Three solar strings meet on this conductor inside a sealed connector. Positions are from its centre.

- Contacts stand at 0 and at 21.5 mm to either side, with collars 8.5 mm across bearing on the front face. Their shanks pass through and are headed behind: 5.3 mm at the centre, 3.0 mm at the ends, before they swell.
- Each end contact brings 10 A to the centre, where the current leaves.
- The front face rests on a housing floor that has 9 mm holes round the collars. Ribs press on the back.
- Room: 55 x 12 mm with round ends, and 2 mm of thickness.
- Pushing or pulling a lead can load one contact with up to 50 N along its axis.
- Damp air is possible, from -40 to +90 °C.
- 200,000 a year.

A flat strip does the job, so it is pierced and blanked from C260 brass in one compound die and then tinned against corrosion at the joints. At 10 x 1.5 mm the section is 15 mm², and 10 A gives 0.7 A/mm². Beside the centre hole 6.9 mm² remain, still only 1.4 A/mm² if all 10 A passed there.

The width also answers the holes in the housing floor. At 10 mm the bar overlaps a 9 mm hole by 0.5 mm a side and cannot be drawn into it.

The holes are 5.4 mm at the centre and 3.1 mm at the ends, 0.1 mm over the shanks, which swell to fill them. The narrowest edge is 2.3 mm, about one and a half thicknesses, so it stays sound in piercing and riveting. The ends are round, concentric with the outer holes, and follow the housing.

The model, in build123d:

```python
"""Busbar."""

from build123d import *

WAYS = 3
PITCH = 21.5
PORTS = [(k - (WAYS - 1) / 2) * PITCH for k in range(WAYS)]
SPAN = PORTS[-1] - PORTS[0]
BAR_W = 10
BAR_T = 1.5
OUTER_HOLE = 3.1
MIDDLE_HOLE = 5.4

with BuildPart() as bar:
    with BuildSketch():
        SlotCenterToCenter(SPAN, BAR_W)
        Circle(MIDDLE_HOLE / 2, mode=Mode.SUBTRACT)
        with GridLocations(SPAN, 0, 2, 1):
            Circle(OUTER_HOLE / 2, mode=Mode.SUBTRACT)
    extrude(amount=BAR_T)

result = bar.part
```
